- This piece closes the front of a flooded underwater hull, frames the camera's view and carries two lamps.
- Datum: x aft from a plane about 3 ahead of the nose's front edge, y to starboard, z up from the hull's parting plane (mm).
- Camera: 166° lens on the centre line, its front at x 27, behind a flat glass window from x 26 to x 21 and a window frame whose face is at x 19. It sees 48° to each side in water.
- Lamps at y ±91, z 2: a 32.4 barrel with its front at x 55, and a flange with its face at x 73. The flange has screw holes 19.4 to either side of the barrel's axis.
- Hull shells: their edge runs from x 38 at the middle to x 57 at y ±92.
- Lower shell: two pillars at (70, ±58), tops at z -9, take screws from above.
- First part to hit a quay wall; seawater and sun.
- 3,000 a year.

The nose takes the bumps, so it is PC-ABS, 2.5 mm thick, moulded and painted. It draws along the hull, because the lamp eyes, their screw bosses and the camera opening all face that way.

The camera looks through a funnel that widens from 54 x 25 mm at the window towards 66 x 30 mm at the mouth. Where the funnel meets the nose, near x 6, it is 31 mm wide to each side. The edge of the view runs at 83° through 1 mm of air, at 41° through 5 mm of glass and at 48° through 15 mm of water. That brings it 8 + 4 + 17 = 29 mm out, which clears the nose by only 2 mm. If the light enters the lens 1 mm further back, the nose trims the view by about 1°, so try the camera in water behind a printed nose before the mould is cut.

Each lamp shines through a 33 mm eye and screws to two bosses behind it. Two 3 mm tongues reach back onto the lower shell's pillars. Their holes cross the draw, so they are drilled. A tab at the top hooks under the upper shell's edge. The rim ends in a small square land at the shoulders, so that it doesn't run out to a feather edge.

The part in build123d (millimetres):

```python
"""Nose bezel."""

import math
from bisect import bisect
from functools import cache
from itertools import accumulate
from build123d import *

SIDES = (1, -1)  # starboard, port
DRAFT, SHUT_OFF = 1, 3  # of walls, and of edges where the halves of a mould meet
GAP = 0.3  # seam between mouldings
PILOT_29 = 2.3
CLEAR_3 = 3.4
ROOT_R = 0.6
HULL = [(2, 17, 12, 9, 6, 6, 0), (6, 32, 19, 22, 11, 11, 0), (14, 48, 27, 38, 16, 18, 0), (25, 62, 33.5, 60, 20, 25, 0),
        (35, 70, 38.5, 77, 23, 29, 0), (46, 77, 43, 93, 26, 32, 0), (56, 82, 46.5, 110, 29, 34, 0), (68, 87, 49.5, 122, 33, 36, 0.3),
        (84, 92, 52.5, 128, 38, 38, 1), (106, 97, 55.5, 131, 43, 40, 1.5), (132, 100, 57.5, 132, 46, 41, 1.8), (158, 101, 58, 128, 44, 41, 2),
        (181, 101, 58, 116, 38, 40, 2), (204, 101, 57, 98, 30, 39, 2), (230, 100, 55, 85, 25, 36, 1.6), (260, 98, 52, 80, 22, 33, 0.7),
        (290, 93, 47, 75, 20, 29, 0), (320, 83, 40, 66, 16, 24, 0), (345, 70, 32.5, 52, 13, 20, 0), (362, 55, 25, 40, 10, 16, 0),
        (373, 39, 18, 26, 7, 11, 0), (379, 22, 11, 12, 4, 6, 0), (381, 10, 5.5, 3, 1, 3, 0)]
BODY_FULL, SHOULDER_FULL, BLEND = 2.1, 2.8, 6  # superellipse powers, and the fillet between the two
CREASE = 3.5  # width of the chamfer beside the crown panel
WALL = 2.5
LIP = 2
SEAM = [(74, -140), (57, -92), (42, -45), (38, 0), (42, 45), (57, 92), (74, 140)]  # bezel to shells, in plan
RIM_AT, RIM_SWEEP, RIM_LAND = (62, 105), 20, [(1, 21), (10, 15), (10, -15, 18), (1, -21), (25, -21), (25, 21)]  # at the shoulders the bezel's rim ends in a land, square to the seam
WINDOW_MOUTH, WINDOW_THROAT, THROAT_X = (66, 30), (54, 25), 18.5
BEZEL_SCREWS, BEZEL_TONGUE_Z = [(70, s * 58) for s in SIDES], -9
BEZEL_TAB = [(45, 36.4), (39.5, 37.6)]  # end and height of the tab under the upper shell's edge, and of its root
TONGUE = 3
LAMP_X = 55
LAMP_Y = 91
LAMP_Z = 2
LAMP_EYE = 33
LAMP_FLANGE = (18, 21)
LAMP_SCREW_R = 19.4
LAMP_SCREWS = [(s * LAMP_Y + way * LAMP_SCREW_R, LAMP_Z) for s in SIDES for way in SIDES]


def sin(a):
    return math.sin(math.radians(a))


def cos(a):
    return math.cos(math.radians(a))


def tan(a):
    return math.tan(math.radians(a))


def outline(points, plane=Plane.XY):
    """A closed sketch through points; a third number is the radius of the arc that ends there (positive: clockwise)."""
    with BuildSketch(plane, mode=Mode.PRIVATE) as sketch:
        with BuildLine():
            for a, b in zip(points, [*points[1:], points[0]]):
                RadiusArc(a[:2], b[:2], b[2]) if len(b) > 2 else Line(a[:2], b)
        make_face()
    return sketch.sketch


def turned(profile):
    """A profile of (radius, z), revolved about Z."""
    with BuildPart(mode=Mode.PRIVATE) as body:
        revolve(outline(profile, Plane.XZ), Axis.Z)
    return body.part


def prism(points, start, end, plane=Plane.XY, taper=0):
    """An outline extruded from start to end; with a taper its straight sides lean in by that angle."""
    with BuildPart(mode=Mode.PRIVATE) as body:
        if taper:
            loft([outline(points, plane.offset(start)), outline(inset_by(points, abs(end - start) * tan(taper)), plane.offset(end))], ruled=True)
        else:
            extrude(outline(points, plane.offset(min(start, end))), abs(end - start), dir=plane.z_dir)
    return body.part


def inset_by(points, depth):
    """The corners of a polygon whose sides lie that much further in."""
    corners = [Vector(p) for p in points]
    turn = math.copysign(1, sum(a.cross(b).Z for a, b in zip(corners, corners[1:] + corners[:1])))
    normals = [Vector(0, 0, turn).cross(b - a).normalized() for a, b in zip(corners, corners[1:] + corners[:1])]
    return [tuple(p + (m + n) * (depth / (1 + m.dot(n))))[:2] for p, m, n in zip(corners, normals[-1:] + normals, normals)]


def post(at, tip, root, d, draft=DRAFT):
    """A drafted boss or core pin along Z, d across at its tip."""
    return Solid.make_cone(d / 2, d / 2 + abs(root - tip) * tan(draft), abs(root - tip), Plane((*at, tip), z_dir=(0, 0, root - tip)))


def rod(at, z0, z1, d):
    return Solid.make_cylinder(d / 2, abs(z1 - z0), Plane((*at, min(z0, z1))))


def slab(x0, x1, y0, y1, z0, z1):
    return Solid.make_box(abs(x1 - x0), abs(y1 - y0), abs(z1 - z0), Plane((min(x0, x1), min(y0, y1), min(z0, z1))))


def pad(at, tip, root, w, h, r=0, draft=DRAFT):
    """A drafted rectangular rib, pad or pocket along Z, w x h at its tip."""
    with BuildPart(mode=Mode.PRIVATE) as body:
        for z, grow in ((tip, 0), (root, abs(root - tip) * tan(draft))):
            with BuildSketch(Plane((*at, z))):
                RectangleRounded(w + 2 * grow, h + 2 * grow, r + grow) if r else Rectangle(w + 2 * grow, h + 2 * grow)
        loft(ruled=True)
    return body.part


ALONG_X = Plane.YZ.location  # lays a feature's Z along the hull: its x, y are the hull's y, z
FLIP = Rot(180, 0, 0)


def quarter(row):
    """Points of one quarter section, from the parting line up to the crown."""
    x, body_w, body_h, wing_w, wing_h, panel, _ = row
    fine = []
    for k in range(361):
        c, s = abs(cos(k / 4)), sin(k / 4)
        a, b = (((c / w) ** n + (s / h) ** n) ** (-1 / n) for w, h, n in ((body_w, body_h, BODY_FULL), (wing_w, wing_h, SHOULDER_FULL)))
        r = max(a, b) + max(BLEND - abs(a - b), 0) ** 2 / (4 * BLEND)
        fine.append(Vector(x, r * c * (1 - r * s * tan(2 * DRAFT) / max(body_w, wing_w)), r * s))
    run = [0, *accumulate((b - a).length for a, b in zip(fine, fine[1:]))]
    edge = run[-1] - panel
    spots = [(edge - min(CREASE, panel / 4)) * k / 12 for k in range(13)] + [edge, edge + panel / 2]
    return [fine[i] + (fine[i + 1] - fine[i]) * ((s - run[i]) / (run[i + 1] - run[i])) for s in spots for i in [bisect(run, s) - 1]] + [Vector(x, 0, body_h)]


def heading(line, k):
    """The direction of a line of points at its point k."""
    if k in (0, len(line) - 1):
        return line[max(k, 1)] - line[max(k, 1) - 1]
    back, ahead = line[k] - line[k - 1], line[k + 1] - line[k]
    return back * (ahead.length / back.length) + ahead * (back.length / ahead.length)


@cache
def arches(inset):
    """The upper half of each section, starboard to port, on the skin or that far inside it."""
    grid = [q + [Vector(p.X, -p.Y, p.Z) for p in q[-2::-1]] for q in map(quarter, HULL)]
    if not inset:
        return [[p + Vector(0, 0, row[6] * (13 <= j <= 17)) for j, p in enumerate(arch)] for row, arch in zip(HULL, grid)]
    inner = [[p - heading(arch, j).cross(heading([a[j] for a in grid], i)).normalized() * inset for j, p in enumerate(arch)] for i, arch in enumerate(grid)]
    ends = {0: HULL[0][0] + inset, len(HULL) - 1: HULL[-1][0] - inset}
    return [[Vector(ends.get(i, p.X), p.Y, p.Z * (0 < j < 30)) for j, p in enumerate(arch)] for i, arch in enumerate(inner)]


def curve(points):
    return Edge.make_spline(points, parameters=list(range(len(points))))


@cache
def hull(side, inset=0):
    """The hull above (1) or below (-1) the parting line, or whole (0). With an inset it is the room inside, which reaches past the parting."""
    wires = []
    for arch in arches(inset):
        edges = []
        for way in (side,) if side else SIDES:
            p = [Vector(q.X, q.Y, way * q.Z) for q in arch]
            edges += [curve(p[:13]), Edge.make_line(p[12], p[13]), curve(p[13:18]), Edge.make_line(p[17], p[18]), curve(p[18:])]
        past = Vector(0, 0, -2 * LIP * side)
        back = [] if not side else [arch[-1], arch[-1] + past, arch[0] + past, arch[0]] if inset else [arch[-1], arch[0]]
        wires.append(Wire(edges + [Edge.make_line(a, b) for a, b in zip(back, back[1:])]))
    return Solid.make_loft(wires)


def ahead_of_seam(side, shift, start=-4):
    """All that lies before the bezel's seam, above (1) or below (-1) the parting line."""
    lean = Vector(tan(SHUT_OFF), 0, side)
    with BuildPart(mode=Mode.PRIVATE) as nose:
        with BuildSketch(Plane(Vector(shift, 0, 0) + lean * start)):
            with BuildLine():
                Spline(*SEAM)
                Polyline(SEAM[-1], (-20, SEAM[-1][1]), (-20, SEAM[0][1]), SEAM[0])
            make_face()
        extrude(amount=75, dir=lean)
    return nose.part


def window_funnel(grow):
    with BuildPart(mode=Mode.PRIVATE) as funnel:
        for x, (w, h) in ((-1, WINDOW_MOUTH), (THROAT_X + (not grow), WINDOW_THROAT)):
            with BuildSketch(Plane.YZ.offset(x)):
                RectangleRounded(w + 2 * grow, h + 2 * grow, 6 + grow)
        loft(ruled=True)
    return funnel.part


def bezel_outside():
    with BuildPart(mode=Mode.PRIVATE) as nose:
        add(hull(0))
        add([window_funnel(0), *[ALONG_X * Pos(s * LAMP_Y, LAMP_Z) * turned([(0, 20), (LAMP_EYE / 2 + 3.3, 20), (LAMP_EYE / 2, LAMP_X + 3), (LAMP_EYE / 2 - 0.5, LAMP_X + 10), (0, LAMP_X + 10)])
                                 for s in SIDES]], mode=Mode.SUBTRACT)
    return nose.part


def bezel_inside():
    hoods = [ALONG_X * post((s * LAMP_Y, LAMP_Z), LAMP_X + 2, 20, LAMP_EYE + 4, 5) for s in SIDES]
    with BuildPart(mode=Mode.PRIVATE) as room:
        add(hull(0, WALL))
        add(window_funnel(2), mode=Mode.SUBTRACT)
        fillet(room.edges(Select.NEW), ROOT_R)
        add(hoods, mode=Mode.SUBTRACT)
        add(slab(0, 400, -139, 139, -69, 69) - [ahead_of_seam(side, -GAP / 2) for side in SIDES])
        with Locations(Pos(), FLIP):
            add(Pos(RIM_AT) * Rot(0, 0, -RIM_SWEEP) * prism(RIM_LAND, -3, 3, Plane.YZ))
        add([hood & ALONG_X * pad((0, 0), LAMP_X + 3, 42, 2 * LAMP_Y - 14, 60) for hood in hoods], mode=Mode.SUBTRACT)  # inboard they run on to the lamps
        add([*[ALONG_X * post(at, LAMP_X + LAMP_FLANGE[0], 20, 5.4, 0.6) for at in LAMP_SCREWS], *[ALONG_X * pad((0, z), x, 25, 8 + k, 2.4, draft=0.55) for k, (x, z) in enumerate(BEZEL_TAB)],
             *[ALONG_X * pad((y, BEZEL_TONGUE_Z + TONGUE / 2), x + 5, 12, 12, TONGUE - 0.1, draft=0.55) for x, y in BEZEL_SCREWS]], mode=Mode.SUBTRACT)
        add([ALONG_X * post(at, LAMP_X + LAMP_FLANGE[0] - 9, LAMP_X + LAMP_FLANGE[0] + 1, PILOT_29 - 0.1, 0.55) for at in LAMP_SCREWS])
    return room.part


with BuildPart() as bezel:
    add(bezel_outside())
    add(bezel_inside(), mode=Mode.SUBTRACT)
    add([rod(at, BEZEL_TONGUE_Z - 1, BEZEL_TONGUE_Z + TONGUE + 1, CLEAR_3) for at in BEZEL_SCREWS], mode=Mode.SUBTRACT)

result = bezel.part
```
